Air enters the engine bay of our robot through a window in the front of its plastic hood. Make the insert that fills this window, lets the air in and keeps out coarse debris.

Seen from the front, with heights above ground, the window's corners lie 285 mm to each side at 868 mm, 358 mm at 945 mm and 345 mm at 1,008 mm. Its lower edge dips to about 850 mm in the middle.

The hood there is 4 mm thick, leans back about 30° and bulges forward. Take its inner surface from the hood's surface data, as the insert lies against it from behind. There is room for it to overlap the window all round.

We need at least 500 cm² of clear opening. The bars should look level from the front. The material must not carry a flame. Rain and washing are normal; 30 a year.

The insert has to follow a surface curved both ways, and a flat sheet can't. At 30 a year, thermoforming over a simple mould suits it. I choose flame-retardant polycarbonate, 3 mm thick when formed, which is tough against stones.

Its outer face is the hood's inner face moved in by 0.2 mm, the room for adhesive. It reaches past the window's edge all round, and that overlap is the bonding surface, so no screws show. The top corners set its upper edge, which lies 80 mm up the slope and gives some 8 mm of overlap there. At 66 mm it would end up to 2 mm below the window's edge for some 25 mm at each corner, with a gap and no bond.

Four slots, 25 mm high, are routed after forming. They are 650, 650, 600 and 500 mm long, as the window narrows downward, and open nearly 600 cm² together. The pitch of 37 mm leaves bars 12 mm wide.

On the leaning, bulging face a straight slot would look bent, so each follows an arc of 3,200 mm radius and appears level. The long bars are the weak spot: a hard push will flex them.

The part in CadQuery (millimetres):

```python
"""Grille. Bonded behind the hood's window.

The part's origin lies in the robot's middle, 945 above ground. Seen from the front, x runs to the right,
y up a slope that leans back 29.5 degrees, and z out of it. The hood's data have x forward and z up from the ground.
"""

import math
from itertools import accumulate
import cadquery as cq

SIDES = (-1, 1)
X, Z = cq.Vector(1, 0, 0), cq.Vector(0, 0, 1)
SKIN_T = 4
HOOD_TOP = 1048
HOOD_TOP_X = 900
HOOD_RAKE = 3
HOOD_ROWS = [  # z, rake, the plan's left half as (x, y)
    (590, 0, [(-130, 592), (200, 586), (600, 578), (850, 568), (903, 566), (926, 568), (926, 652), (954, 662), (1042, 652), (1072, 567), (1090, 330), (1103, 110)]),
    (680, 0, [(-130, 588), (200, 582), (600, 574), (850, 564), (904, 562), (928, 564), (929, 649), (956, 659), (1037, 648), (1063, 564), (1085, 330), (1099, 110)]),
    (750, 0, [(-130, 584), (200, 578), (600, 570), (850, 560), (905, 558), (930, 560), (932, 644), (958, 654), (1030, 642), (1052, 560), (1075, 330), (1092, 110)]),
    (800, 0, [(-130, 581), (200, 575), (600, 566), (850, 557), (905, 555), (932, 557), (935, 638), (960, 646), (1025, 634), (1046, 555), (1068, 330), (1086, 110)]),
    (850, 0, [(-130, 577), (200, 571), (600, 562), (850, 553), (905, 551), (934, 552), (939, 628), (962, 636), (1016, 623), (1036, 548), (1056, 330), (1076, 110)]),
    (872, 0, [(-130, 575), (200, 569), (600, 560), (840, 551), (890, 549), (920, 548), (945, 548), (968, 544), (1000, 525), (1022, 480), (1048, 320), (1070, 110)]),
    (910, 1, [(-130, 571), (200, 565), (600, 556), (820, 547), (865, 544), (900, 540), (925, 535), (952, 524), (985, 498), (1008, 455), (1036, 310), (1058, 105)]),
    (985, 2, [(-130, 564), (200, 558), (580, 550), (780, 538), (825, 533), (860, 526), (890, 516), (920, 500), (950, 470), (973, 425), (1002, 290), (1026, 100)]),
    (1030, 3, [(-130, 558), (200, 552), (560, 542), (750, 526), (795, 519), (830, 510), (860, 498), (890, 478), (920, 445), (945, 400), (978, 275), (1000, 95)]),
    (1042, 3, [(-130, 520), (200, 515), (550, 505), (720, 490), (765, 483), (800, 472), (830, 458), (858, 438), (885, 405), (908, 362), (938, 250), (958, 85)]),
    (HOOD_TOP, HOOD_RAKE, [(-130, 470), (200, 468), (530, 462), (690, 450), (730, 443), (765, 432), (790, 416), (812, 394), (832, 362), (850, 320), (875, 220), (890, 75)]),
]
GRILLE_SLOTS, GRILLE_SLOT_H, GRILLE_SLOT_R = [(30 - 37 * k, length) for k, length in enumerate((650, 650, 600, 500))], 25, 3200  # up the slope; curved so that they lie level
GRILLE_AT = (994, 0, 945)
GRILLE_LEAN = 29.5
GRILLE_EDGES = (-136, 80)  # down and up the slope; the upper one overlaps the window's top corners by some 8
GRILLE_T = 3
BOND_GAP = 0.2
COVER_OUT = 675
GRILLE = cq.Location(GRILLE_AT) * cq.Location((0, 0, 0), (0, 1, 0), -GRILLE_LEAN) * cq.Location(cq.Plane.named("YZ"))


def polar(r, angle):
    return r * math.cos(math.radians(angle)), r * math.sin(math.radians(angle))


def blend(points, t):
    """The point at t of the cubic B-spline that runs from the first of these control points to the last."""
    ring = [points[0] * 2 - points[1], *points, points[-1] * 2 - points[-2]]
    k = min(int(t), len(points) - 2)
    f = t - k
    weights = ((1 - f) ** 3, 3 * f**3 - 6 * f * f + 4, 3 * (f + f * f - f**3) + 1, f**3)
    return sum((p * (w / 6) for p, w in zip(ring[k:], weights)), cq.Vector())


def skin(net, wall, pull, mouth, fine=3):
    """A body lofted through U-shaped rows that are stacked along pull and open toward mouth; with wall, the room inside it."""
    across = [k / fine for k in range(fine * (len(net[0]) - 1) + 1)]
    along = [k / fine for k in range(fine * (len(net) - 1) + 1)]
    ribs = [([blend(row, u) for row in net], [blend(row, u + 0.001) for row in net]) for u in across]
    girth = [0.0, *accumulate(sum((p - q).Length for p, q in zip(a[0], b[0])) / len(net) for a, b in zip(ribs, ribs[1:]))]
    top = net[-1]
    cap = (top[len(top) // 2] - top[0]).cross(top[-1] - top[0]).normalized()
    hand = math.copysign(1, cap.dot(pull))
    sections = []
    for v in along:
        points = []
        for rib, beside in ribs:
            p = blend(rib, v)
            out = (blend(beside, v) - p).cross(blend(rib, v + 0.001) - p).normalized() * hand
            if v == along[-1]:
                out = cap * hand
            elif v < 1.8:  # rows near an open end stay flat, and the room runs out through it
                out = (out - pull * out.dot(pull)) * (1 / (1 - out.dot(pull) ** 2)) + pull * (0.1 * (v == 0))
            points.append(p - out * wall)
        for end, inner in ((0, 1), (-1, -2)):
            run = points[end] - points[inner]
            points[end] += run * (((net[0][0] - points[end]).dot(mouth) + wall) / run.dot(mouth))
        sections.append(cq.Wire.assembleEdges([cq.Edge.makeSpline(points, parameters=girth), cq.Edge.makeLine(points[-1], points[0])]))
    return cq.Solid.makeLoft(sections)


def plan_net(rows):
    return [[cq.Vector(x, side * y, z + (HOOD_TOP_X - x) * math.tan(math.radians(rake))) for side in SIDES for x, y in half[::-side]] for z, rake, half in rows]


def hood_body(wall=0):
    return skin(plan_net(HOOD_ROWS), wall, Z, X * -1)


def grille_slot(up, length):
    reach = math.degrees((length - GRILLE_SLOT_H) / 2 / GRILLE_SLOT_R)
    low, high = GRILLE_SLOT_R + GRILLE_SLOT_H / 2, GRILLE_SLOT_R - GRILLE_SLOT_H / 2
    return (
        cq.Workplane("XY", origin=(0, up + GRILLE_SLOT_R, 0))
        .moveTo(*polar(high, -90 - reach))
        .threePointArc(polar(high, -90), polar(high, -90 + reach))
        .tangentArcPoint(polar(low, -90 + reach), relative=False)
        .threePointArc(polar(low, -90), polar(low, -90 - reach))
        .tangentArcPoint(polar(high, -90 - reach), relative=False)
        .close()
        .extrude(100)
    )


grille = (
    cq.Workplane("XY", origin=(0, GRILLE_EDGES[0], 0))
    .box(2 * COVER_OUT, GRILLE_EDGES[1] - GRILLE_EDGES[0], 100, centered=(True, False, False))
    .intersect(cq.Workplane(obj=hood_body(SKIN_T + BOND_GAP).moved(GRILLE.inverse)))
    .cut(cq.Workplane(obj=hood_body(SKIN_T + BOND_GAP + GRILLE_T).moved(GRILLE.inverse)))
)
for up, length in GRILLE_SLOTS:
    grille = grille.cut(grille_slot(up, length))

result = grille
```
